A robot performer wears a bow tie on the front of its round head. The tie also closes the back of a small housing, its "knot", in which a steel ball turns freely.

Datum: the centre of the flat seat on the head, with z pointing forward.
- Seat: 20 mm wide. Two 2.2 x 9.5 mm tapping screws come through it from behind at x = ±6.8, with their heads 1.6 mm behind the face.
- Room: 17 mm above the centre to the head's top edge, and 30 mm below it to the fringe.
- Knot: 20 mm across, flat at the back, with a 9.6 mm pocket open to the rear and pilot holes 5.1 mm deep for the same screws.
- Ball: 9 mm, its centre 6.8 mm in front of the knot's back face. It must keep turning but not drop back.

It should read as a bow tie from the seats, so at least 35 mm wide. Two a year.

The outline is a plain bow, 40 mm wide and 30 high at its ends, narrowing toward a 15 mm waist. A 20 mm disc in the middle backs the knot fully. It stays 2 mm below the head's top edge.

Thickness follows from the screws. Of their 9.5 mm, the seat takes 1.6 and the bow 3.4, which leaves 4.5 mm in the knot's 5.1 mm holes. They grip well and don't bottom.

A round pad, 9.2 mm across and 2 high, stands on the front. It fits the knot's pocket with 0.2 mm a side, so it centres the knot. It also ends 0.3 mm behind the ball, which can turn but can't drop back. Its edge is chamfered to find the pocket.

A bump on the knot only squeezes the bow against its seat. The wings reach 10 mm past the seat on each side, so a bump there bends them: 100 N at a tip puts 1000 N mm on a section of 22.5 x 3.4 mm, which makes 23 MPa. PLA bears about 50, so it will do. I print it on its flat back, in fine 0.1 mm layers.

CAD program (FreeCAD, mm):

```python
"""Bow tie."""

import FreeCAD as App
import Part
from FreeCAD import Vector

FIT, FREE = 0.2, 0.3  # a side: to push together, and to slide
LEAD_IN = 0.5
SMALL_CLEAR = 2.5
BOW_W = 40
BOW_H = 30
BOW_WAIST = 15
BOW_T = 3.4
KNOT_D = 20
KNOT_SCREW_Y = 6.8
RIM_BALL = 9
RIM_BALL_Z = 6.8
KNOT_POCKET_R = RIM_BALL / 2 + FREE

outline = Part.makePolygon([
    Vector(0, -BOW_WAIST / 2, 0),
    Vector(BOW_W / 2, -BOW_H / 2, 0),
    Vector(BOW_W / 2, BOW_H / 2, 0),
    Vector(0, BOW_WAIST / 2, 0),
    Vector(-BOW_W / 2, BOW_H / 2, 0),
    Vector(-BOW_W / 2, -BOW_H / 2, 0),
    Vector(0, -BOW_WAIST / 2, 0),
])
bow = Part.Face(outline).extrude(Vector(0, 0, BOW_T))
tips = [
    e for e in bow.Edges
    if abs(e.CenterOfMass.z - BOW_T / 2) < 0.01 and abs(e.CenterOfMass.x) > BOW_W / 2 - 0.01
]
bow = bow.makeFillet(1, tips)
bow = bow.fuse(Part.makeCylinder(KNOT_D / 2, BOW_T))
for x in (-KNOT_SCREW_Y, KNOT_SCREW_Y):
    bow = bow.cut(Part.makeCylinder(SMALL_CLEAR / 2, BOW_T + 2, Vector(x, 0, -1)))

pilot_h = BOW_T + RIM_BALL_Z - KNOT_POCKET_R
pilot = Part.makeCylinder(KNOT_POCKET_R - FIT, pilot_h)  # pilots the knot and backs the ball
pilot = pilot.makeChamfer(LEAD_IN, [e for e in pilot.Edges if e.CenterOfMass.z > pilot_h - 0.01])
bow = bow.fuse(pilot).removeSplitter()

result = bow
Part.show(result)
```
